Each outer hull of our river float is a closed HDPE moulding with an 8 mm vent hole in its deck. Once the hull has cooled, the hole must be shut for good, watertight, and nobody should be able to undo it. The wall there is 4.5 to 4.8 mm thick. The flat round the hole is 14 mm across; beyond it the deck rounds off on one side and a tube passes on the other. Inside the hull there is free space. The hull heats up in the sun and is then dipped in cold water, so the air inside pushes and pulls on the plug. We need 400 a year.

For a joint that stays tight without glue or thread I spin weld the plug, and that needs the hull's own plastic, so it is HDPE. The plug must then be round. At 400 a year it is turned from rod; a mould wouldn't pay.

The stem is 8 mm, like the hole, and 6 mm long, so it passes right through the thickest wall by 1.2 mm. The head is 13 mm across, inside the 14 mm flat, and gives a ring 2.5 mm wide to weld onto the deck. It is 2.5 mm thick. A 0.8 mm chamfer on the stem's end leads it into the hole, and another takes the sharp edge off the head.

The model, in build123d:

```python
"""Vent plug."""

from build123d import *

VENT_HEAD_D = 13
VENT_HEAD_T = 2.5
VENT_D, VENT_STEM, VENT_CHAMFER = 8, 6, 0.8
UP, DOWN = (Align.CENTER, Align.CENTER, Align.MIN), (Align.CENTER, Align.CENTER, Align.MAX)

with BuildPart() as plug:
    Cylinder(VENT_HEAD_D / 2, VENT_HEAD_T, align=UP)
    Cylinder(VENT_D / 2, VENT_STEM, align=DOWN)
    chamfer([plug.edges().sort_by(Axis.Z)[k] for k in (0, -1)], VENT_CHAMFER)

result = plug.part
```
